Two side plates form the leaning column from which a subsea saw hangs. This piece ties them together and carries the electronics. Two a year.

Datum: the column's centre line; heights run along the column from its knee.
- Side plates: inner faces 490 mm apart, welded on.
- Steel saddles for three pods are welded to front and back, between 1,020 and 1,770 mm. With an oil compensator, they hold about 150 kg. The heaviest pod hangs at the back, its axis 184 mm from the plate and its two saddles 160 mm apart between centres. The column leans 24 degrees toward that side.
- Compensator: four M8 threads in its foot, at 96 and 166 mm to one side, 1,575 and 1,735 mm up.
- Five hoses of 8 to 26 mm cross from back to front between 840 and 890 mm up, from 165 mm on one side to 195 mm on the other.
- Lifts double all weights.

A flat plate between the sides does both jobs. I take 8 mm S355, laser-cut to 490 x 1,160 mm. It reaches from 660 to 1,820 mm, past the saddles at both ends.

The heaviest pod weighs about 57 kg, or 1.1 kN in a doubled lift. Through its lever and the column's lean, its upper saddle pulls at the plate with 1,100 x (cos 24° x 184 / 160 + sin 24° / 2) = 1,380 N. Even if a strip only 160 mm wide carried all of that across the column, it would see 1,380 x 490 / 4 / 1,707 = 99 MPa, under a third of the steel's yield.

The hoses share one window, 400 mm wide and 150 mm high, centred at 850 mm. It leaves 45 mm of plate at each side, so the web still ties the column there. Corners of 40 mm radius keep cracks from starting. Four 9 mm holes pass the compensator's M8 screws. The laser cuts everything, but it leaves the window's edges sharp, and the outermost hose passes only 5 mm from them and could chafe through. So the window's edges are ground to a radius of 2 mm all round, on both faces, before the web is painted.

The part in CadQuery (millimetres):

```python
"""Frame web."""

import cadquery as cq

PLATE = 20
CLEAR = {3: 3.4, 6: 6.6, 8: 9, 10: 11, 12: 13.5, 16: 17.5}
FRAME_WIDTH = 530
INSIDE = FRAME_WIDTH / 2 - PLATE
WEB_THICK = 8
WEB_SPAN = (660, 1820)
WEB_WINDOW = (400, 150, 850)  # width, height and station of the hoses' way to the inverters
WINDOW_ROUND = 2  # ground on the window's edges before painting, so that no hose chafes
RESERVOIR = (222, 400, 20)
RESERVOIR_AT = (131, 1435)
RESERVOIR_SCREWS = (70, 160)

width, height, station = WEB_WINDOW

window = (
    cq.Workplane("XY", origin=(0, station, 0))
    .rect(width, height)
    .extrude(WEB_THICK)
    .edges("|Z")
    .fillet(40)
)

reservoir_holes = (
    cq.Workplane("XY", origin=(RESERVOIR_AT[0], RESERVOIR_AT[1] + RESERVOIR[1] / 2 + 20, 0))
    .rarray(*RESERVOIR_SCREWS, 2, 2)
    .circle(CLEAR[8] / 2)
    .extrude(WEB_THICK)
)

web = (
    cq.Workplane("XY", origin=(0, WEB_SPAN[0], 0))
    .box(2 * INSIDE, WEB_SPAN[1] - WEB_SPAN[0], WEB_THICK, centered=(True, False, False))
    .cut(window)
    .faces("|Z")
    .edges(
        cq.selectors.BoxSelector(
            (-width / 2 - 1, station - height / 2 - 1, -1),
            (width / 2 + 1, station + height / 2 + 1, WEB_THICK + 1),
        )
    )
    .fillet(WINDOW_ROUND)
    .cut(reservoir_holes)
)

result = web
```
